Behind the gear frame of a 3 g flapping aircraft, a square plastic fuselage bar runs above the motor, and something between the two must keep the bar from rolling about its own axis. With that axis as datum, the bar is 1.5 mm square and its underside lies 0.75 mm down. The motor is a 4.05 mm steel can whose axis lies 4 mm down, parallel to the bar. The can is exposed for 4.8 mm of its length. A 0.95 g cell hangs from the bar with its centre 8.6 mm down and tries to swing it sideways. Twenty a year are needed, for dry indoor use.

The gap is 1.2 mm at the top of the can, so this is a small block with one flat side and one hollow side. ABS bonds well to the bar and is light.

The shape is the same all along its length, so I cut the profile from 3 mm sheet and the sheet's thickness becomes the length. That leaves 1.8 mm of the exposed can free.

The hollow has a diameter of 4.1 mm, which leaves a gap of 0.025 mm for glue round the can. The block is 2 mm wide, so its flat top supports the full 1.5 mm of the bar. With 1 g sideways the cell brings 0.95 g × 9.81 × 8.6 mm = 0.08 mN·m, which a glued flat of 1.5 by 3 mm holds easily. The flat doesn't set the bar square by itself: the hollow can turn on the round can, and the gap of 0.025 mm lets block and bar roll together by about 6° while the glue is wet. So the bar's sides must be held parallel to the gear frame's until the glue has dried.

The model, in FreeCAD:

```python
"""Motor saddle. Lies on the motor's rear end; once glued, its flat top keeps the fuselage bar (the "joiner" below) square to the gear frame."""

import FreeCAD as App
import Part
from FreeCAD import Vector

MOTOR_DEPTH = 4
MOTOR_SEAT_D = 4.1  # seat for the 4.05 mm can of a 4 x 8 mm coreless motor
SADDLE_L = 3
SADDLE_W = 2
JOINER_W = 1.5

saddle = Part.makeBox(
    SADDLE_W, MOTOR_DEPTH, SADDLE_L,
    Vector(-SADDLE_W / 2, -JOINER_W / 2 - MOTOR_DEPTH, 0),
)
motor_seat = Part.makeCylinder(MOTOR_SEAT_D / 2, SADDLE_L, Vector(0, -MOTOR_DEPTH, 0))
saddle = saddle.cut(motor_seat)

result = saddle
Part.show(result)
```
